Needed: a ring that clamps the outer rings of a spindle's front bearings and forms the fixed half of a dust seal. Measure forward from the bearing's front face.

- Housing thread: M50 x 1, from 1 to 7.5 mm.
- Bearing: the outer ring's face runs from 42 to 46 mm across, with a seal fixed inside it. The inner ring, 32.2 mm across, and the seal's free edge beside it must not be touched.
- A nut on the shaft turns inside at 24,000 rpm. It is 31 mm across up to 4.8 mm, then 37 mm up to 7.8 mm, where a 49.5 mm disc begins.
- Nothing may rub, yet wood dust and aluminium chips must find no straight way in.
- Shaft pull: 100 N forward.
- It is fitted from the front, before the nut, and must come off for new bearings.

It is all round, so I turn it from C45 bar and zinc-plate it. The bore copies the spinning nut's steps with 0.3 mm all round: 31.6 mm, then 37.6 mm over the front 3 mm. Dust has to turn three corners to get through. A length of 7.5 mm leaves the same 0.3 mm under the disc.

The rear face is hollowed to 41 mm across and 1 mm deep. It presses on the outer ring and reaches 0.5 mm over the seal's fixed rim, which lies 0.3 mm deeper, but stands clear of the seal's free edge and the inner ring.

The spinning nut leaves no room for a hexagon, so a pin spanner turns the ring by two 2.5 mm holes, 3 mm deep, on a 21.8 mm radius. They lie between the wide step and the thread, and the disc covers them in use. The thread runs the full length; 100 N is little for it. A drop of low-strength thread lock keeps it from working loose, as a third of a turn would bring the ring against the spinning disc. A full coat of a stronger one would hold more than the spanner's thin pins can undo.

CAD program (OpenSCAD, mm):

```openscad
// Retainer.

$fn = 96;
eps = 0.01;

gap = 0.3;  // labyrinth gaps to the spinning nut
retainer_d = 50;
retainer_l = 7.5;
retainer_pin_r = 21.8;
small_pin_d = 2.5;
small_pin_depth = 3;
slinger_hub_d = 31;
labyrinth_d = 37;
labyrinth_l = 3;
abutment_d = 41;

// Revolves a half section given as [diameter, z] points.
module turned(section) {
    rotate_extrude()
        polygon([for (p = section) [p[0] / 2, p[1]]]);
}

// A hole along -z with the drill's point.
module blind_hole(d, depth) {
    turned([
        [0, eps], [d, eps], [d, -depth],
        [0, -depth - d / 2 * tan(31)]
    ]);
}

difference() {
    turned([
        // outside
        [retainer_d - 1.4, retainer_l],
        [retainer_d, retainer_l - 0.7],
        [retainer_d, 0.7],
        [retainer_d - 1.4, 0],
        // inside
        [abutment_d, 0],
        [abutment_d, 1],
        [slinger_hub_d + 2 * gap, 1],
        [slinger_hub_d + 2 * gap, retainer_l - labyrinth_l],
        [labyrinth_d + 2 * gap, retainer_l - labyrinth_l],
        [labyrinth_d + 2 * gap, retainer_l]
    ]);
    for (a = [0, 180])
        rotate([0, 0, a])
            translate([retainer_pin_r, 0, retainer_l])
                blind_hole(small_pin_d, small_pin_depth);
}
```
